The cylinder that straightens a figure's elbow hangs from the side of the upper arm on a stud. The arm's outer flat is the datum: it has a reamed 5 mm hole, 13.5 mm deep, crossed 8.5 mm below the flat by an M3 set screw. The cylinder's eye is centred 15 mm above the flat and takes 10 mm along the stud with its washers. Its pivot is a 4 mm shoulder screw with a 16 mm shoulder and an M3 thread that ends 7 mm beyond it. Air pushes the eye sideways with 51 N at each cycle. Two studs a year are wanted, and they should come out with hand tools.

The arm offers a plain hole and a cross screw, so the stud ends in a 4.97 mm spigot, 12 mm long. A groove 3.2 mm wide, turned down to 4 mm, takes the set screw's tip. The screw then holds the stud in, and any burr it raises lies below the spigot's surface and won't jam in the hole.

Above the flat a 9 mm body, 10 mm long, brings the eye to its height. Its end is bored 4 mm wide and 6 mm deep for the surplus of the pivot screw's shoulder, which keeps the bending off that screw's thin neck.

The M3 thread below that bore runs on into the spigot and leaves a wall of about 1 mm there. This is the weakest section: 51 N × 15 mm = 0.77 N m on 10.4 mm³ is 73 MPa, at a thread's notch. That is why the stud is 7075-T6. Spigot, groove and shoulder are turned in one chucking so that they run true.

The part in build123d (millimetres):

```python
"""Elbow stud."""

from build123d import *

LEAD = 0.3  # lead-in of bores, spigots and threads
PITCH = {3: 0.5, 4: 0.7, 5: 0.8}
SLIDE_PLAY = 0.03  # taken off a spigot or the shoulder of a screw
EYE_D = 4
STUD_EYE = 10
EYE_PIN_LONG = 16
STUD_PILOT = EYE_PIN_LONG - STUD_EYE  # the rest stands in the stud's bore and takes the bending off the screw's neck
END_ROD = 9.5
LIMB_FLAT = 2.5  # the long flat of shank and forearm
STUD_D = 9
STUD_M3 = 8
ARM_SIDE = 8.5
ARM_SPIGOT_D = 5
ARM_SPIGOT = 12
SPIGOT_GROOVE_D, SPIGOT_GROOVE_W = 4, 3.2  # the set screw's tip stands in this groove
FOREARM_X = 11.5
ELBOW_PLANE = FOREARM_X + LIMB_FLAT + END_ROD
ELBOW_STUD = ELBOW_PLANE - STUD_EYE / 2 - ARM_SIDE
Z = Vector(0, 0, 1)
CUT = Mode.SUBTRACT


def turned(outline, at=(0, 0, 0), along=Z, mode=Mode.ADD):
    """A body of revolution from its (radius, height) outline."""
    with BuildPart() as body:
        with BuildSketch(Plane.XZ):
            Polygon(*outline, align=None)
        revolve(axis=Axis.Z)
    add(body.part.moved(Location(Plane(at, z_dir=along))), mode=mode)


def pin(d, start, end, at=(0, 0, 0), along=Z, edge=0, mode=Mode.ADD):
    """A cylinder, with both ends chamfered by edge."""
    r = d / 2
    rim = [(r - edge, start), (r, start + edge), (r, end - edge), (r - edge, end)] if edge else [(r, start), (r, end)]
    turned([(0, start), *rim, (0, end)], at, along, mode)


def hole(d, depth, at, along, lead=LEAD, point=True):
    """A drilled hole, from a face at `at` inward, with its lead-in and the drill's point."""
    r = d / 2
    mouth = [(r + lead, 0), (r, lead)] if lead else [(r, 0)]
    turned([(0, 0), *mouth, (r, depth), (0, depth + (0.3 * d if point else 0))], at, along, CUT)


def tapped(d, depth, at, along, pitch=None, core=None, lead=LEAD):
    """A blind thread, and the tap drill's hole that runs on past it."""
    pitch = pitch or PITCH[d]
    hole(core or d - pitch, depth + 2 * pitch, at, along, 0)
    hole(d, depth, at, along, lead, False)


def eye_seat(z):
    """In a stud's end, the bore for its screw's shoulder and the thread below it; the screw is tightened to 0.8 N m."""
    tapped(3, STUD_M3, (0, 0, z - STUD_PILOT), -Z, lead=0)
    hole(EYE_D, STUD_PILOT, (0, 0, z), -Z, point=False)


with BuildPart() as stud:
    pin(STUD_D, 0, ELBOW_STUD, edge=LEAD)
    pin(ARM_SPIGOT_D - SLIDE_PLAY, -ARM_SPIGOT, 1, edge=LEAD)
    with Locations((0, 0, -ARM_SIDE)):
        Cylinder(ARM_SPIGOT_D, SPIGOT_GROOVE_W, mode=CUT)
        Cylinder(SPIGOT_GROOVE_D / 2, SPIGOT_GROOVE_W)
    eye_seat(ELBOW_STUD)

result = stud.part
```
